Design the outer wall that catches parts thrown off a bowl feeder's sorting ledge.

Datum: the bowl's axis and floor; angles run anticlockwise from +x, seen from above.
- The dish it is welded to ends at 207.9 mm radius, between heights 17 and 19.
- The sorting ledge runs from 55° to 117°, between 181 and 200 mm radius. Its floor is at most 99.6 high and falls outward to the ledge's own wall, so rejected parts drop off its inner edge.
- From 261° through 0° to 55°, a shelf overhead has its underside at height 98. It reaches out to 208 mm radius near 10°.
- A parts channel 25 mm wide and 10 mm high runs at 185 mm mean radius. Its underside falls from 92.7 at 117° to 63.0 at 270°.
- There it continues as a straight rail toward +x, which crosses the wall between about 290° and 305° and should be carried by it.
- Operators must be able to see and free parts in the channel.
- The bowl shakes at 50 Hz.
- 60 a year.

A full ring of 210 mm outer radius closes on the dish with a gap under 0.1 mm, ready for welding. It is 2 mm stainless 304, cut flat by laser with its stepped top edge, then rolled and welded shut. All the steps come with the blank, so nothing is cut after rolling.

The top edge follows the neighbours:
- 97 mm from 310° round to 120°, which leaves 1 mm under the shelf.
- 85 mm to 170° and 73 mm to 272°. The falling channel's upper edge stays level with the wall or above it, so parts can be seen and reached.
- 63 mm from 288° to 310°, where the outlet rail rests on the wall and is welded to it.

Between 272° and 288° the edge drops to 51 mm. The seam lies at 310°, at a step.

The model, in build123d:

```python
"""Left pan wall."""

import math
from build123d import *

BOWL_T = 2
BOWL_H = 128
PAN_R = 210
DISH_RISE = 19
LEDGE_Z = 100  # top of the rim shelf above the bowl's floor
NARROW_BANK = 15
APRON_W = 13
SORT_T = 3
SORT_PITCH = 70
SORT_FROM = 117
SORT_TO = 270
SORT_STEP = 0.4
NARROW_Z, NARROW_DROP = LEDGE_Z - SORT_STEP, APRON_W * math.tan(math.radians(NARROW_BANK))  # the sorting ledge's top, and how far its floor falls to the ledge's own wall
SORT_Z = NARROW_Z - NARROW_DROP - SORT_STEP - SORT_T  # the channel's underside where it begins
OUTLET_Z = SORT_Z - SORT_PITCH * (SORT_TO - SORT_FROM) / 360
PAN_STEPS = [(310, 480, 97), (120, 170, 85), (170, 272, 73), (272, 288, 51), (288, 310, OUTLET_Z)]  # from, to, top
CUT = Mode.SUBTRACT


def sin(degrees):
    return math.sin(math.radians(degrees))


def cos(degrees):
    return math.cos(math.radians(degrees))


def polar(r, angle, *z):
    return (r * cos(angle), r * sin(angle), *z)


def sector(r0, r1, a0, a1, z0, z1, mode=Mode.ADD):
    outline = Face(Wire.make_polygon([polar(r, a0, z) for r, z in ((r0, z0), (r1, z0), (r1, z1), (r0, z1))]))
    revolve(outline, Axis.Z, a1 - a0, mode=mode)


with BuildPart() as part:
    seam = PAN_STEPS[0][0]
    sector(PAN_R - BOWL_T, PAN_R, seam + 0.04, seam + 359.96, DISH_RISE - BOWL_T, PAN_STEPS[0][2])
    for a0, a1, top in PAN_STEPS[1:]:
        sector(PAN_R - 5, PAN_R + 5, a0, a1, top, BOWL_H, CUT)

result = part.part
```
